Design the bracket that holds a lead screw's nut on top of a vertical slide; each machine has two lifts, so we need 300 a year. From the axis of the 10 mm screw, the slide's top edge lies 10 to 18 mm back, with two M4 threads 14 mm back and 17 mm to either side; the bronze nut has a 26 mm flange with four holes on a 20 mm circle and stands 18 mm high, and the motor shelf, 30 mm above the slide's edge in the home position, must leave it 2 mm of overrun. The harder-worked lift pushes down with 600 N through the nut, and a motor's top lies 4 mm below the slide's edge from 10 mm in front of the axis forward.

The height is settled by the lift: 30 mm to the shelf, less 18 mm of nut and 2 mm of overrun, leaves 10 mm. A flat block of that thickness, 44 x 33 mm, rests on the slide's edge and passes over the motor below. It is milled from 6061-T6 plate.

The nut's flange lies on top, so the 600 N presses flange, bracket and slide together instead of pulling on the nut's screws. The load overhangs the slide by 10 mm and tries to tip the bracket about the slide's front edge, and the M4 screws hold it 4 mm behind that: 600 x 10 / 4 = 1,500 N, or 750 N each, which an M4 carries. Bending at the edge is 6,000 / (44 x 10² / 6) = 8 MPa.

The screw passes through an 11 mm hole with 0.5 mm all round, so only the nut guides it. Four M3 threads take the flange.

The model, in FreeCAD:

```python
"""Nut bracket.

The origin lies on the screw's axis in the bracket's top face, so the slide's edge is at z = -10; y runs back.
SLIDE_Y and LIFT_Y count from a line 38 in front of that axis.
"""

import math
import FreeCAD as App
import Part
from FreeCAD import Vector


def row(pitch, count=2, middle=0):
    return [middle + pitch * (k - (count - 1) / 2) for k in range(count)]


PLATE = 10
SLIDE_Y = (48, 56)
LIFT_Y = 38
CLEARANCE = {4: 4.5}
SCREWS = {
    "Nut screw": (3, [(10 * math.cos(math.radians(a)), 10 * math.sin(math.radians(a))) for a in range(45, 360, 90)]),
    "Nut bracket screw": (4, [(x, sum(SLIDE_Y) / 2 - LIFT_Y) for x in row(34)]),
}


def slab(xs, ys, zs, radius):
    """A block between these sizes, with its upright corners rounded."""
    block = Part.makeBox(xs[1] - xs[0], ys[1] - ys[0], zs[1] - zs[0], Vector(xs[0], ys[0], zs[0]))
    upright = [e for e in block.Edges if e.BoundBox.ZLength > (zs[1] - zs[0]) / 2]
    return block.makeFillet(radius, upright)


def holes(places, d, z0, z1):
    return [Part.makeCylinder(d / 2, z1 - z0, Vector(x, y, z0)) for x, y in places]


bracket = slab(row(44), (-15, SLIDE_Y[1] - LIFT_Y), (-PLATE, 0), 3)
cutters = holes([(0, 0)], 11, -PLATE, 0)
d, places = SCREWS["Nut screw"]
cutters += holes(places, d, -PLATE, 0)
d, places = SCREWS["Nut bracket screw"]
cutters += holes(places, CLEARANCE[d], -PLATE, 0)

result = bracket.cut(cutters)
Part.show(result)
```
